The adjusting nut of a pipe wrench must not run off the rear of its thread. This small piece stops it.

- It sits in a groove in the thread: 8.6 mm across at the floor, 1.85 mm wide. The thread is 10.5 mm outside.
- The nut arrives from the front. Its mouth is a 45 degree cone, 10.9 mm wide at the face, narrowing to a bore of 8.9 mm.
- It is fitted last, with the nut already on the thread, using hand tools.
- Load: only the nut turned against it by thumb.
- Wet and oily surroundings.
- 20,000 a year, as cheap as possible.

A thumb's load needs no spring steel, and a soft ring can simply be closed into its groove with pliers. So it is coiled from mild steel wire, cut and blackened.

Wire of 1.5 mm drops into the 1.85 mm groove with room to spare. Closed on the 8.6 mm floor, it measures 11.6 mm outside and stands 0.55 mm above the thread. The nut's mouth is only 10.9 mm wide, so its cone rides up on the wire and stops.

Closed, the ring covers 340 degrees. The gap of 20 degrees lets the ends come together without meeting.

The model, in OpenSCAD:

```openscad
// Stop ring.

$fn = 96;

RELIEF_D = 8.6;
RING_WIRE = 1.5;
RING_ARC = 340;
RING_SEAT_D = RELIEF_D;

module ring() {
    rotate_extrude(angle = RING_ARC)
        translate([(RING_SEAT_D + RING_WIRE) / 2, 0])
            circle(d = RING_WIRE);
}

ring();
```
